Two upright steel tubes carry a robot's shoulder, and this part ties them to the floor of its drive box. Measure from the midpoint between the tubes, x to the robot's left and y to the rear. The tubes, 50.8 mm in x and 25.4 mm in y, stand at y ±59. A motor's upright steel plate, 4.8 mm thick, stands at x 93 to 98, from y -64 to 36, and the drive belt lifts it with about 500 N. M6 screws come up through the floor at x -35 and 45, y ±30; 4 mm dowels stand at (-35, 0) and (83, 56); a belt-tensioning M6 screw passes at (70, -14). The finished frame is lowered through an opening 154 x 151 mm, whose middle is at x 26, y 0. Tubes and plate are joined permanently, 300 times a year.

Everything here is welded down, so mild steel it is, laser-cut flat and painted with the finished frame. The opening fixes the outline: 146 x 149 mm passes with at least 1 mm at each side and still leaves 3 mm outside the motor plate for its weld.

The belt's pull decides the thickness. The motor plate stands 51 mm beyond the nearest row of screws, so 500 N gives at most 25 N m. In 6.35 mm plate, across the two screw holes, that is less than 30 MPa. The same thickness gives the four M6 threads a full diameter of engagement, so no loose nuts are needed.

The dowel holes are drilled to 4.1 mm, an easy slip fit, because the frame comes down on them blind. The tensioning screw gets a 6.6 mm clearance hole. A window of 51 x 66 mm between the tubes takes out about 0.16 kg.

The part in build123d (millimetres):

```python
"""Foot plate, its underside at z = 0; the midpoint between the tubes lies at x = -72.84, y = 134."""

from build123d import *

INCH = 25.4
PLATE_T = 4.76
CLEAR = {3: 3.4, 4: 4.5, 5: 5.5, 6: 6.6, 8: 9}  # clearance holes for metric screws
DOWEL_D = 4
DOWEL_SLIP = DOWEL_D + 0.1
TORSO_Y = 134
POST_W = 2 * INCH
FOOT_XS, FOOT_D, FOOT_T = (-118, 28), 149, 6.35
FOOT_SCREWS = [(x, TORSO_Y + y) for x in (-108, -28) for y in (-30, 30)]
FOOT_DOWELS = [(-108, TORSO_Y), (10, TORSO_Y + 56)]
SHOULDER_Y = 120
ARM_X = -199  # the arm's inner face, and the hub's outer end
SHAFT_COLLAR_L = 11
HUB_L = 62
UNIT_L = 23
UNIT_Z = HUB_L + SHAFT_COLLAR_L  # along the shaft: collar, unit, plate, posts, plate, unit, vane, pulley
FRAME_X = ARM_X + UNIT_Z + UNIT_L + PLATE_T + POST_W / 2
JACK_AT = (-3, SHOULDER_Y)
CUT = Mode.SUBTRACT


def circles(points, d, plane=Plane.XY):
    """A sketch of equal holes."""
    with BuildSketch(plane) as sketch:
        with Locations(*points):
            Circle(d / 2)
    return sketch.sketch


with BuildPart() as plate:
    with BuildSketch():
        with Locations((sum(FOOT_XS) / 2, TORSO_Y)):
            RectangleRounded(FOOT_XS[1] - FOOT_XS[0], FOOT_D, 3)
        with Locations((FRAME_X + 4, TORSO_Y)):
            RectangleRounded(POST_W, 66, 10, mode=CUT)
    extrude(amount=FOOT_T)
    for points, d in ((FOOT_SCREWS, 6), (FOOT_DOWELS, DOWEL_SLIP), ([JACK_AT], CLEAR[6])):  # the first are M6
        extrude(circles(points, d), FOOT_T, mode=CUT)

result = plate.part
```
